A servo motor's magnet ring has to be carried on its shaft. Heights are from the front face of the shaft's collar, plus toward the front.

- Shaft: steel, 16.02 mm seat from 0 to 6 mm. The collar behind it is 18 mm across and 2 mm long. The hub comes on from the front.
- Magnet ring: 33 mm bore, 41.8 mm outside, 14 mm long, to sit from −9 to 5 mm. It comes on from the rear and is bonded.
- Fixed parts: a housing wall at 8.5 mm in front, a bearing boss at −9.5 mm behind.

Torque peaks at 0.8 N m and speed is 3,000 rpm. Allow for the hub running 80 K warmer than at assembly. The space is dry. One per joint makes 1,000 a year.

Heat decides the material. On a steel shaft, an aluminium hub would lose (23 − 12) × 10⁻⁶ × 16 × 80 = 0.014 mm of its 0.02 mm interference. Free-cutting steel keeps its grip and turns quickly.

The hub is a bell, 15.5 mm long. Its 6.5 mm web has a ground 16 mm bore and is pressed against the collar. Even at 10 MPa of pressure and friction of 0.12, 5 mm of seat passes 2.4 N m, three times the peak.

Behind the web, a 30 mm pocket makes room for the collar and takes out mass, leaving a wall of 1.5 mm. The magnet ring is bonded on a 32.95 mm seat. It stops against a 36 mm flange, 1.5 mm thick, so its position needs no setting. The flange ends 2 mm short of the front wall.

The part in build123d (millimetres):

```python
"""Rotor hub. A bell that carries the magnet ring. The solid's z = 0 is its rear end, 9 mm behind the collar's front face, and plus is toward the front; the Z_ heights count from a plane 43 mm behind that face"""

import math
from build123d import *

EDGE = 0.3  # broken edges and seams
LEAD = 0.5  # lead-in chamfers
BOND = 0.05  # gap of a bonded seat
Z_STACK = 36
STACK = 10
ROTOR_BORE = 33
ROTOR_OVERHANG = 2
HUB_FLANGE_D = 36
HUB_FLANGE = 1.5
HUB_POCKET_D = 30
Z_HUB = Z_STACK - ROTOR_OVERHANG
Z_HUB_WEB = 43
Z_ROTOR_TOP = Z_STACK + STACK + ROTOR_OVERHANG
Z_HUB_TOP = Z_ROTOR_TOP + HUB_FLANGE
HUB_SEAT_D = 16


def outline(origin, *corners):
    """A turned outline as (diameter, z) about the piece's origin, from corners (diameter, height) or (diameter, height, chamfer)."""
    points = []
    for k, (d, z, *chamfered) in enumerate(corners):
        for other in (corners[k - 1], corners[(k + 1) % len(corners)]) if chamfered else ():
            share = chamfered[0] / math.hypot((other[0] - d) / 2, other[1] - z)
            points.append((d + (other[0] - d) * share, z + (other[1] - z) * share - origin))
        if not chamfered:
            points.append((d, z - origin))
    return points


def half_section(points):
    """The sketch that is revolved about z."""
    return Plane.XZ * Face(Wire.make_polygon([(d / 2, z) for d, z in points]))


HUB_OUTLINE = outline(
    Z_HUB,
    (HUB_SEAT_D, Z_HUB_TOP, EDGE), (HUB_FLANGE_D, Z_HUB_TOP, EDGE), (HUB_FLANGE_D, Z_ROTOR_TOP), (ROTOR_BORE - BOND, Z_ROTOR_TOP), (ROTOR_BORE - BOND, Z_HUB, LEAD),
    (HUB_POCKET_D, Z_HUB, EDGE), (HUB_POCKET_D, Z_HUB_WEB), (HUB_SEAT_D, Z_HUB_WEB, LEAD))

with BuildPart() as hub:
    revolve(half_section(HUB_OUTLINE), Axis.Z)

result = hub.part
```
